- Job: keep rain and pesticide mist out of the electronics bay of a spraying drone, between the body's rim and its removable cover.
- Datum: centre of the bay, at rim level; mm.
- The rim is ten-sided, with corners at (±167, ±72), (±85, ±154) and (0, ±137).
- A groove runs all round it, 2 wide and 2 deep. Its outer edge lies 1 inside that outline, with corner radii of 4 outside and 3 inside.
- The cover's flat plastic rim, only 3.1 wide, comes down to rim level over the groove.
- Eight M3 screws hold the cover, at (-134, ±73), (-62, ±130), (62, ±124) and (146, ±68). Between them the thin rim must not bow.
- The cover comes off for service and goes back on the same seal.
- 3,000 a year.

The groove settles the plan, so material and height are what remain to choose. The cover's rim is thin and its screws are far apart, so the seal has to yield under little force. Solid rubber would lift the rim between screws. I take soft closed-cell EPDM foam, which does not soak up water.

The gasket is 3 mm high in a groove 2 mm deep. It stands 1 mm proud, and the closed cover squeezes it by a third. At 2 mm wide it is snug in the groove and stays there when the cover is lifted.

It is cut in one closed piece from 3 mm sheet, so there is no joint to leak. A strand 2 mm wide is too narrow for a steel-rule die, so it is cut by laser.

The model, in build123d:

```python
"""Canopy gasket. Snug in its groove, and so soft that the canopy's thin rim squeezes it by a third

The canopy is the bay's cover. Rim level, the brief's datum, lies at z = 504 here.
"""

import math
from build123d import *

BODY_PLAN = [(167, 72), (85, 154), (0, 137)]  # one quarter
RIM_Z = 504
GROOVE_IN, GROOVE_W, GROOVE_DEEP = 1, 2, 2
GASKET_T = 3
Z = Vector(0, 0, 1)
CUT = Mode.SUBTRACT


def tan(degrees):
    return math.tan(math.radians(degrees))


def level(z):
    return Plane.XY.offset(z)


def outline(plane, points, radius=0):
    with BuildSketch(plane) as sketch:
        Polygon(*points, align=None)
        if radius:
            fillet(sketch.vertices(), radius)
    return sketch.sketch


def inset(points, by):
    """The polygon with each side moved inward."""
    area = sum(a[0] * b[1] - b[0] * a[1] for a, b in zip(points, points[1:] + points[:1]))
    corners = []
    for before, here, after in zip(points[-1:] + points[:-1], points, points[1:] + points[:1]):
        a, b = (Z.cross(Vector(q) - Vector(p)).normalized() for p, q in ((before, here), (here, after)))
        corners.append(tuple(Vector(here) + (a + b) * (math.copysign(1, area) * by / (1 + a.dot(b))))[:2])
    return corners


def prism(plane, points, length, draft=0, radius=0, mode=Mode.ADD):
    """A polygon extruded from its plane; it narrows by the draft on its way."""
    if not draft:
        return extrude(outline(plane, points, radius), length, dir=plane.z_dir, mode=mode)
    lean = abs(length) * tan(draft)
    return loft([outline(plane, points, radius), outline(plane.offset(length), inset(points, lean), radius and radius - lean)], ruled=True, mode=mode)


HALF_PLAN = BODY_PLAN + [(-x, y) for x, y in BODY_PLAN[1::-1]]
PLAN = HALF_PLAN + [(-x, -y) for x, y in HALF_PLAN]
start = GROOVE_IN
width = GROOVE_W
height = GASKET_T

with BuildPart() as band:
    prism(level(RIM_Z - GROOVE_DEEP), inset(PLAN, start), height, radius=4)
    prism(level(RIM_Z - GROOVE_DEEP), inset(PLAN, start + width), height, radius=3, mode=CUT)

result = band.part
```
